A robot's upper arm is a frame of two side plates joined by four rods. This is the plate nearer the body. It also has to take one side of a forearm's pivot, to be fitted later. Origin on the shoulder's lift axis, which runs fore and aft; x outboard, y backward, z up; mm.

- Rods end at x = -16.1, with M3 threads at y = ±14, z = -35 and -75.
- Elbow axis: y = 0, z = -106. The pivot will be 8 in diameter, with four M2 screws 9 from the axis, at 45°.
- The shoulder's bracket stays behind while the arm lifts from 5° to 90°. Its lowest inboard corner is at x = -16.9, z = -29.
- Load: 0.1 kg at the elbow; 0.35 N m if the elbow stalls.
- The same plate should fit both arms.
- Four a year.

The top edge decides whether the arm can lift. The bracket's corner lies 33.6 mm from the lift axis. With the plate's edge at z = -31, its nearest point is 34.9 mm away, so it passes with over 1 mm to spare at every angle.

Below, the plate ends in a half circle of 19 mm radius about the elbow. That makes it 38 mm wide and 94 mm long, with 5 mm from the rod holes' centres to the sides and 4 mm to the top edge.

The loads are small. The elbow's servo sits on the other plate, and this pivot only idles; even if it seized and took the whole stall torque, each pivot screw would carry 0.35 / 0.009 / 4 = 10 N. Sheet of 1.9 mm is plenty, and 6061-T6 is the strong choice for a part that isn't bent.

The outline and all holes are symmetrical fore and aft, so one plate serves both arms. It is laser-cut, with 3.4 mm holes for the rods, 2.4 mm for the pivot's screws and 8 mm at the elbow. The elbow's hole is cut 0.2 mm small and reamed to 8 mm, as a laser-cut hole can come out too tight for the pivot.

The model, in build123d:

```python
"""Inner arm plate. Its thickness is centred on x = 0; in the arm its middle lies at x = -17.05. y and z are the arm's."""

import math
from build123d import *

UPPER_ARM = 106
TL = 1.9
M2_FREE = 2.4
M3_FREE = 3.4
DRIVE_JOURNAL = 8
ARM_W = 38
ARM_INNER_TOP = -31
ARM_RODS = [(y, z) for y in (-14, 14) for z in (-35, -75)]
X = Vector(1, 0, 0)
Y = Vector(0, 1, 0)
FAR = 300


def polar(r, angle, centre=(0, 0)):
    return centre[0] + r * math.cos(math.radians(angle)), centre[1] + r * math.sin(math.radians(angle))


def outline(*corners):
    """A closed outline through corners (u, v) or (u, v, radius)."""
    points, runs = [Vector(c[0], c[1]) for c in corners], []
    for k, corner in enumerate(corners):
        p, r = points[k], corner[2] if len(corner) > 2 else 0
        back, on = (points[k - 1] - p).normalized(), (points[(k + 1) % len(points)] - p).normalized()
        half = math.radians(back.get_angle(on)) / 2
        runs.append((p + back * (r / math.tan(half)), p + (back + on).normalized() * (r / math.sin(half) - r), p + on * (r / math.tan(half))) if r else (p, p, p))
    with BuildSketch(mode=Mode.PRIVATE) as sketch:
        with BuildLine():
            for last, (start, middle, end) in zip(runs[-1:] + runs, runs):
                if (start - last[2]).length > 1e-6:
                    Line(last[2], start)
                if start != end:
                    ThreePointArc(start, middle, end)
        make_face()
    return sketch.face()


def across(axis, at):
    """The sketch plane across an axis: u, v are y, z across X; x, z across Y; x, y across Z."""
    return Plane.YZ.offset(at) if axis == X else Plane.XZ.offset(-at) if axis == Y else Plane.XY.offset(at)


def pad(axis, start, thick, face, mode=Mode.ADD):
    extrude(across(axis, start).location * face, amount=abs(thick), dir=axis * math.copysign(1, thick), mode=mode)


def sink(axis, start, way, profile, points):
    """Holes of a profile (diameter, depth), from a face at start along the axis or against it."""
    section = outline(*dict.fromkeys([(0, 0), *[(d / 2, z) for d, z in profile], (0, profile[-1][1])]))
    tool = Solid.revolve(Plane.XZ.location * section, 360, Axis.Z)
    add([Plane(across(axis, start).from_local_coords(p), z_dir=axis * way).location * tool for p in points], mode=Mode.SUBTRACT)


def holes(axis, d, points, span=(-FAR, FAR)):
    """Clearance holes, pin holes and tapped holes that go through."""
    sink(axis, span[0], 1, [(d, 0), (d, span[1] - span[0])], points)


def pair(r, angle=90, centre=(0, 0)):
    return [polar(r, angle, centre), polar(r, angle + 180, centre)]


def symmetric(*corners):
    """An outline from its corners on the +u side, given upward."""
    return outline(*corners, *[(-c[0], *c[1:]) for c in corners[::-1] if c[0]])


def arm_plate(top, corner):
    pad(X, -TL / 2, TL, symmetric((ARM_W / 2, -UPPER_ARM - ARM_W / 2, ARM_W / 2), (ARM_W / 2, top, corner)))
    holes(X, DRIVE_JOURNAL, [(0, -UPPER_ARM)])
    holes(X, M3_FREE, ARM_RODS)


with BuildPart() as part:
    arm_plate(ARM_INNER_TOP, 4)
    holes(X, M2_FREE, pair(9, 45, (0, -UPPER_ARM)) + pair(9, 135, (0, -UPPER_ARM)))  # for the forearm's pivot

result = part.part
```
